- Holds a robot's tilting tool head and its bevel gears. Datum: where roll axis (x, forward) and tilt axis (y) cross; mm.
- Forearm joint at x −192; threads at (y, z): four M10 (±15, ±68), four M8 (±64, 36), (±56, 52); 8 mm pins (±52, −46).
- Tilting body: 64 wide, 96 across at the rear. It swings +120° and −125° with a flange 125 across in front.
- Tilt bearings 100 × 10, inner faces at y ±44, with 95 × 8 seals inside them.
- Outside the bearings, crown wheels 151 across.
- Covers close the cheeks: at y −98 with eight M5 on a 170 mm circle, the first on the x axis; at y 78 with four M5 on a 169 mm circle, at 45°.
- Two pinion shafts along x at y ±38, in 42 mm bearings between x −80 and −148.5.
- Behind those bearings, a retainer on each shaft with two M5 at z ±27.5; then 44 mm spur gears on the shafts, which mesh with 40 mm ones on the roll axis, between x −156 and −192.
- Drive shaft's end bearing, 28 × 7, from x −140, on the roll axis.
- Payload moment 132 N m; tilt torque 400 N m peak. Oil inside.
- Each kilogram adds about 12 N m to an elbow drive without reserve.
- 500 a year.

Weight comes first, so the housing is A356 and not iron.

It is a fork. Two cheeks carry the tilt bearings, whose middles lie 98 mm apart, so a payload moment of 132 N m loads each with only about 1.35 kN. The tilt drive loads them harder: its peak of 400 N m, at the crown wheel's mean tooth radius of 67 mm, puts about 6 kN on the bearing beside that wheel. The slot between them is 68 mm wide and leaves the 64 mm body 2 mm on each side. Scoops in the top and bottom, behind the tilt axis, let the flange swing to both ends of its travel.

Pinion bores and cheek bores are machined in one casting. The bevel gears therefore meet where they should, and shims only have to correct small errors.

Each cheek opens outward in a 156 mm bore, through which the 151 mm crown wheel goes in. The tilt bearings' seats are 0.04 mm under size, to grip the rings in warm aluminium.

Sand casting with outer cores forms cheeks and flange. A groove in the rear face takes an O-ring, which keeps the gear chamber's oil in.

The model, in build123d:

```python
"""Wrist housing."""

import math
from functools import cache
from typing import NamedTuple
from build123d import *

STOCK = 3  # left on cast faces that are machined
LEAD_IN = 0.6
NOTCH = 5
NIP = 0.04  # comes off a bore that grips a bearing: P7
DRILL_POINT = math.tan(math.radians(20))
PITCH = {3: 0.5, 4: 0.7, 5: 0.8, 6: 1, 8: 1.25, 10: 1.5, 12: 1.75, 16: 2, 20: 2.5}
CLEARANCE = {3: 3.4, 4: 4.5, 5: 5.5, 6: 6.6, 8: 9, 10: 11, 12: 13.5, 16: 18, 20: 22}
ACROSS = {"X": Plane.YZ, "Y": Plane.XZ, "Z": Plane.XY}
WAY = {"X": Vector(1, 0, 0), "Y": Vector(0, 1, 0), "Z": Vector(0, 0, 1)}
CENTRE = (0, 0)


def point(axis, level, at=CENTRE):
    u, v = at
    return Vector({"X": (level, u, v), "Y": (u, level, v), "Z": (u, v, level)}[axis])


def plane(axis, level, at=CENTRE):
    return Plane(point(axis, level, at), ACROSS[axis].x_dir, ACROSS[axis].z_dir)


def polar(radius, angle, about=CENTRE):
    return (about[0] + radius * math.cos(math.radians(angle)), about[1] + radius * math.sin(math.radians(angle)))


def bolt_circle(d, count, first=0, about=CENTRE):
    return [polar(d / 2, first + 360 * k / count, about) for k in range(count)]


def swung(corners, angle, to=CENTRE):
    return [(*polar(v, angle + 90, polar(u, angle, to)), *rest) for u, v, *rest in corners]


def oblong(u0, u1, v0, v1, radius=0):
    return [(u0, v0, radius), (u1, v0, radius), (u1, v1, radius), (u0, v1, radius)]


def four(u, v, about=CENTRE):
    return [(about[0] + a * u, about[1] + b * v) for a, b in ((1, 1), (-1, 1), (-1, -1), (1, -1))]


def belt(circles, inset=0):
    """The face inside tangents laid anticlockwise round circles (u, v, radius); a negative radius is a hollow corner."""
    circles = [((u, v), r - inset) for u, v, r in circles]
    pairs = list(zip(circles, circles[1:] + circles[:1]))
    normals = [math.degrees(math.atan2(b[1] - a[1], b[0] - a[0]) - math.acos((r - s) / math.dist(a, b))) for (a, r), (b, s) in pairs]
    edges = []
    for k, ((a, r), (b, s)) in enumerate(pairs):
        if r:
            sweep = (normals[k] - normals[k - 1]) % math.copysign(360, r)
            edges.append(Edge.make_three_point_arc(*(polar(r, normals[k - 1] + sweep * t, a) for t in (0, 0.5, 1))))
        ends = polar(r, normals[k], a), polar(s, normals[k], b)
        if math.dist(*ends) > 1e-6:
            edges.append(Edge.make_line(*ends))
    return Face(Wire(edges))


def outline(corners, inset=0):
    """A polygon with rounded corners, a slot (length, width, angle) or a circle of that diameter, drawn in by inset."""
    if isinstance(corners, tuple):
        length, width, angle = corners
        return belt([(*polar(side * (length - width) / 2, angle), width / 2) for side in (1, -1)], inset)
    if not isinstance(corners, list):
        return Face(Wire.make_circle(corners / 2 - inset))
    if sum(a[0] * b[1] - a[1] * b[0] for a, b in zip(corners, corners[1:] + corners[:1])) < 0:
        corners = corners[::-1]
    circles = []
    for before, here, after in zip(corners[-1:] + corners, corners, corners[1:] + corners[:1]):
        way_in, way_out = (math.atan2(b[1] - a[1], b[0] - a[0]) for a, b in ((before, here), (here, after)))
        turn = (way_out - way_in + math.pi) % math.tau - math.pi
        side = math.copysign(1, turn)
        radius = side * max(here[2] - side * inset, 1) if here[2:] and here[2] else 0
        circles.append((*polar((radius + inset) / math.cos(turn / 2), math.degrees(way_in + turn / 2) + 90, here), radius))
    return belt(circles)


def extruded(axis, corners, start, end, at=CENTRE, inset=0):
    return Solid.extrude(plane(axis, start, at) * outline(corners, inset), WAY[axis] * (end - start))


def revolved(axis, profile, at=CENTRE):
    """profile: corners (radius, level)."""
    origin, out = point(axis, 0, at), ACROSS[axis].x_dir
    return Solid.revolve(Plane(origin, out, out.cross(WAY[axis])) * outline(profile), 360, Axis(origin, WAY[axis]))


def lofted(axis, rows, at=CENTRE, shape=outline):
    """rows: (level, corners) or (level, corners, inset)."""
    return Solid.make_loft([(plane(axis, level, at) * shape(*section)).outer_wire() for level, *section in rows], ruled=True)


class Cut(NamedTuple):
    """A machined feature, open at top: face, pocket, seat (a bore that fits), spot, drill, tap, ream, or back (a face behind a wall)."""
    kind: str
    name: str
    axis: str
    top: float
    floor: float
    size: object  # a diameter or an outline
    at: list = (CENTRE,)
    island: object = 0
    pitch: float = 0


def tap_drill(cut):
    """Diameter and depth of the hole under a thread or a reamed hole."""
    pitch = cut.pitch or PITCH.get(cut.size)
    depth = abs(cut.top - cut.floor)
    return (cut.size - (0.2 if cut.size <= 13 else 0.25), depth + 2) if cut.kind == "ream" else (round(cut.size - pitch + 0.01, 1), depth + 3 * pitch)


def removed(cut):
    """The solids that a feature takes away."""
    if cut.kind in ("face", "pocket", "spot", "back"):
        shape = outline(cut.size).make_holes([outline(cut.island).outer_wire()]) if cut.island else outline(cut.size)
        return [Solid.extrude(plane(cut.axis, cut.top, at) * shape, WAY[cut.axis] * (cut.floor - cut.top)) for at in cut.at]
    r, depth, down = cut.size / 2, abs(cut.top - cut.floor), math.copysign(1, cut.floor - cut.top)
    wall = [(r + LEAD_IN, 0), (r, LEAD_IN), (r, depth)] if cut.kind in ("seat", "ream") else [(r, 0), (r, depth)]
    if cut.kind in ("tap", "ream"):
        d, deep = tap_drill(cut)
        wall += [(d / 2, depth), (d / 2, deep)]
    tip = wall[-1][1] + (0 if cut.kind == "seat" else wall[-1][0] * DRILL_POINT)
    return [revolved(cut.axis, [(q, cut.top + down * z) for q, z in [(0, 0), *wall, (0, tip)]], at) for at in cut.at]


def machine(cuts):
    add([solid for cut in cuts for solid in removed(cut)], mode=Mode.SUBTRACT)


def small_port(axis, top, face, at):
    """A port for a DIN 908 plug M10 x 1."""
    return [Cut("spot", "small plug face", axis, top, face, 16, [at]), Cut("tap", "small port", axis, face, face + math.copysign(9, face - top), 10, [at], pitch=1)]


def sync_notch(axis, top, floor, length, angle, at):
    """Two of these face each other across each joint; at its zero, one gauge blade enters both."""
    return Cut("pocket", "sync notch", axis, top, floor, (length, NOTCH, angle), [at])


WRIST_BACK = -192
WRIST_FLANGE = [(75, 0), (73, 50, 12), (42, 80, 12), (-42, 80, 12), (-73, 50, 12), (-75, 0), (-73, -50, 12), (-42, -80, 12), (42, -80, 12), (73, -50, 12)]
WRIST_HOLES, WRIST_DOWELS, WRIST_SCREW_SEAT = four(15, 68), [(52, -46), (-52, -46)], -172
WRIST_SIDE_HOLES, WRIST_SIDE_SEAT = [(side * y, z) for side in (1, -1) for y, z in ((64, 36), (56, 52))], -178
SLOT_HALF, SHAFT_OFFSET = 34, 38
CHEEK_FACES, CHEEK_BORE = {-1: -98, 1: 78}, 156
TILT_COVER_HOLES, CONE_COVER_HOLES = bolt_circle(170, 8), bolt_circle(169, 4, 45)
OFFSET_SHAFTS = {5: (-SHAFT_OFFSET, 0), 6: (SHAFT_OFFSET, 0)}
SPUR_CHAMBER, WRIST_RING = (126, 74, 0), (135, 83)  # and the middle line of the O-ring round it
SHIM = 0.5  # as drawn; each shim is picked from a set, and lapped
PINION_CUPS = (80, 148.5)  # from the tilt axis to the backs of a bevel pinion's two cups
CHAMBER_FLOOR, RETAINER_HOLES = -PINION_CUPS[1] - SHIM, [(0, 27.5), (0, -27.5)]
PILOT_BEARING, PILOT_FACE, PILOT_FLOAT = (15, 28, 7), -140, 2  # of the drive shaft's pinion: bore, outside and width; its rear face; the room before it
PAD_FACE, CHAMBER_PLUG, CHAMBER_WAY = 76, (-119, 30), 20
PAD_HOLES, BLANKING_SCREWS = [(-119, 12), (-112, -37)], [((-121, -24), 73), ((-110, -32), -86)]
SLOT_FLOOR = [(-49, 10, 4), (-62, 29, 6), (-82, 31, 4), (-100, 52, 8), (WRIST_SCREW_SEAT + STOCK, 57), (WRIST_SCREW_SEAT + STOCK, 120), (120, 120)]


def wrist_section(high, right, left):
    half = [(left, 0), (left - 2, high - 26, 12), (left - 24, high, 12), (right + 24, high, 12), (right + 2, high - 26, 12)]
    return half + [(right, 0)] + [(y, -z, r) for y, z, r in half[:0:-1]]


@cache
def wrist_housing_skin():
    with BuildPart() as skin:
        add(lofted("X", [(WRIST_BACK - STOCK, WRIST_FLANGE), (-174, WRIST_FLANGE), (-166, wrist_section(70, -73, 72)), (-24, wrist_section(88, -84, 74))]))
        add(revolved("Y", [(0, CHEEK_FACES[-1] - STOCK), (93, CHEEK_FACES[-1] - STOCK), (100, -86, 6), (100, -42, 6), (92, -30), (91, 30), (92, CHEEK_FACES[1] + STOCK), (0, CHEEK_FACES[1] + STOCK)]))
        add(lofted("Y", [(-70, oblong(-136, -60, -48, 48, 12)), (-90, oblong(-130, -60, -42, 42, 10))]))
        add(lofted("Y", [(66, oblong(-138, -100, -48, 48, 14)), (PAD_FACE + 2, oblong(-135, -103, -45, 45, 12))]))
        add([extruded("X", 134, 110, 160).rotate(Axis.Y, side * 126) for side in (1, -1)], mode=Mode.SUBTRACT)  # scoops for the tool flange
    return skin.part


@cache
def wrist_housing_room():
    with BuildPart() as room:
        add(extruded("Y", SLOT_FLOOR + [(x, -z, *rest) for x, z, *rest in SLOT_FLOOR[::-1]], -SLOT_HALF, SLOT_HALF))
        add(extruded("Y", 100, -SLOT_HALF, SLOT_HALF))
        add([extruded("X", SPUR_CHAMBER, WRIST_BACK - 10, CHAMBER_FLOOR - STOCK, inset=STOCK), extruded("X", 24, -160, -92)])
        add([extruded("X", 36, -160, -84, at) for at in OFFSET_SHAFTS.values()])
        for side in (1, -1):
            add(revolved("Y", [(0, 0), (42, 0), (42, side * 57), (75, side * 57), (75, side * 110), (0, side * 110)]))
    return room.part


WRIST_HOUSING_JIG = [Cut("tap", "retainer screws", "X", CHAMBER_FLOOR, CHAMBER_FLOOR + 13, 5, [hole for at in OFFSET_SHAFTS.values() for hole in swung(RETAINER_HOLES, 0, at)])]
WRIST_HOUSING_CUTS = [
    Cut("face", "forearm face", "X", WRIST_BACK - 2 * STOCK - 1, WRIST_BACK, 200),
    Cut("pocket", "spur gear chamber", "X", WRIST_BACK, CHAMBER_FLOOR, SPUR_CHAMBER),
    Cut("pocket", "O-ring groove", "X", WRIST_BACK, WRIST_BACK + 1.5, (WRIST_RING[0] + 3, WRIST_RING[1] + 3, 0), island=(WRIST_RING[0] - 3, WRIST_RING[1] - 3, 0)),
    Cut("spot", "room for the hub", "X", CHAMBER_FLOOR, PILOT_FACE, 30),
    Cut("seat", "pilot bearing", "X", PILOT_FACE, PILOT_FACE + PILOT_BEARING[2] + PILOT_FLOAT, PILOT_BEARING[1]),
    Cut("seat", "pinion shaft bearings", "X", CHAMBER_FLOOR, SHIM - PINION_CUPS[0], 42, list(OFFSET_SHAFTS.values())),
    Cut("spot", "bevel pinion chambers", "X", SHIM - PINION_CUPS[0], -60, 38, list(OFFSET_SHAFTS.values())),
    Cut("spot", "bevel pinion chambers", "X", -60, -56.5, 31, list(OFFSET_SHAFTS.values())),
    Cut("drill", "wrist screws", "X", WRIST_BACK, WRIST_SCREW_SEAT + 4, CLEARANCE[10], WRIST_HOLES),
    Cut("drill", "wrist side screws", "X", WRIST_BACK, WRIST_SIDE_SEAT + 2, CLEARANCE[8], WRIST_SIDE_HOLES),
    Cut("drill", "oil way", "X", CHAMBER_FLOOR, CHAMBER_PLUG[0] + 2, 8, [(CHAMBER_WAY, CHAMBER_PLUG[1])]),
    Cut("ream", "dowels", "X", WRIST_BACK, WRIST_BACK + 11, 8, WRIST_DOWELS),
    *[cut for side, face in CHEEK_FACES.items() for cut in (
        Cut("face", "cheek", "Y", face + side * (STOCK + 1), face, 200),
        Cut("seat", "crown wheel chamber", "Y", face, side * 54, CHEEK_BORE),
        Cut("pocket", "room for the teeth", "Y", side * 54, side * 45, CHEEK_BORE - 1, island=111),
        Cut("seat", "tilt bearing", "Y", side * 54, side * 44, 100 - NIP),
        Cut("seat", "tilt seal", "Y", side * 44, side * 36, 95),
        *(Cut("pocket", "side screw seats", "Y", side * 80, side * (y - 8), oblong(WRIST_SIDE_SEAT, -141, z - 11, z + 26, 4)) for y, z in WRIST_SIDE_HOLES[:2]),
        Cut("spot", "gripper hole", "Y", side * 76, side * 50, 14, [(-135, -62)]),
        Cut("tap", "cover screws", "Y", face, face - side * 12, 5, CONE_COVER_HOLES if side > 0 else TILT_COVER_HOLES))],
    *[Cut("pocket", "wrist screw seats", "Z", side * 82, side * 58, oblong(WRIST_SCREW_SEAT, WRIST_SCREW_SEAT + 24, -32, 32, 7)) for side in (1, -1)],
    Cut("pocket", "pad", "Y", PAD_FACE + 3, PAD_FACE, oblong(-139, -99, -49, 49, 11)),
    small_port("Y", PAD_FACE + 3, PAD_FACE, CHAMBER_PLUG)[1],
    Cut("drill", "oil way", "Y", PAD_FACE, CHAMBER_WAY - 2, 7.5, [CHAMBER_PLUG]),
    Cut("tap", "calibration tool holes", "Y", PAD_FACE, PAD_FACE - 9, 6, PAD_HOLES),
    *[cut for at, seat in BLANKING_SCREWS for side in [math.copysign(1, seat)] for cut in (
        Cut("spot", "blanking screw seat", "Y", seat + side * 5, seat, 11, [at]),
        Cut("tap", "blanking screw", "Y", seat, seat - side * 10, 5, [at]))],
    sync_notch("X", 101, 93, 22, 0, (-42, 0)),
]
skin = wrist_housing_skin()
room = wrist_housing_room()
cuts = WRIST_HOUSING_CUTS + WRIST_HOUSING_JIG

with BuildPart() as piece:
    add(skin)
    add(room, mode=Mode.SUBTRACT)
    machine(cuts)

result = piece.part
```
